A robot's tool flange runs on two 6203 ball bearings (17 × 40 × 12 mm), and any play in them shows at the spray gun. This part sits on the shaft between their inner rings.

- Outer rings: held apart by a fixed shoulder, nominally 16 mm wide and 35 mm in bore.
- Shaft: 16.99 mm, turning with the inner rings.
- One M8 screw clamps both inner rings and this part against a shaft collar, with up to 15 kN.
- It must touch the inner rings only; their faces are about 24 mm across.
- Its length has to be adjustable at assembly, to take up the play of the actual bearings.
- Runs in grease.
- Quantity: 150 a year.

A plain sleeve is enough, as long as its ends are flat and parallel. At 16 mm, like the shoulder between the outer rings, it would have no stock to grind: where that shoulder comes out wide, the sleeve would be too short and the screw's force would go through the balls. It is made 16.3 mm long, which covers a shoulder up to 0.2 mm over its size, and is then ground shorter to suit each pair. The clamp screw then draws the inner rings together until the play is gone.

The outside is 22 mm, inside the 24 mm ring faces and well clear of the 35 mm shoulder. The bore is 17.1 mm, so the sleeve slides on and leaves centring to the bearings.

Chamfers of 0.3 mm, cut again after the grinding, which can take off their whole depth, keep burrs off the rings and leave about 114 mm² at each end. The rings' own rounded corners, up to 1 mm, leave at least 76 mm² of that in contact. At 15 kN that is 197 MPa at most, which plain C45 carries without hardening. It is turned from tube, parted off and ground on its ends.

The part in CadQuery (millimetres):

```python
"""Bearing spacer."""

import cadquery as cq

SLEEVE_FROM = 44
BEARINGS = {"6203": (17, 40, 12)}
FLANGE_BEARINGS = (SLEEVE_FROM, 72)
SMALL_MITRE_HUB = 22

FLANGE_STUB = BEARINGS["6203"][0]
BEARING_GAP = FLANGE_BEARINGS[1] - FLANGE_BEARINGS[0] - BEARINGS["6203"][2]
SPACER_STOCK = 0.3  # left on the length for grinding, so that it also suits a shoulder that comes out wide
SPACER_LENGTH = BEARING_GAP + SPACER_STOCK

# ground to take up the bearings' play
result = (
    cq.Workplane("XY")
    .circle(SMALL_MITRE_HUB / 2)
    .circle((FLANGE_STUB + 0.1) / 2)
    .extrude(SPACER_LENGTH)
    .edges("%CIRCLE")
    .chamfer(0.3)
)
```
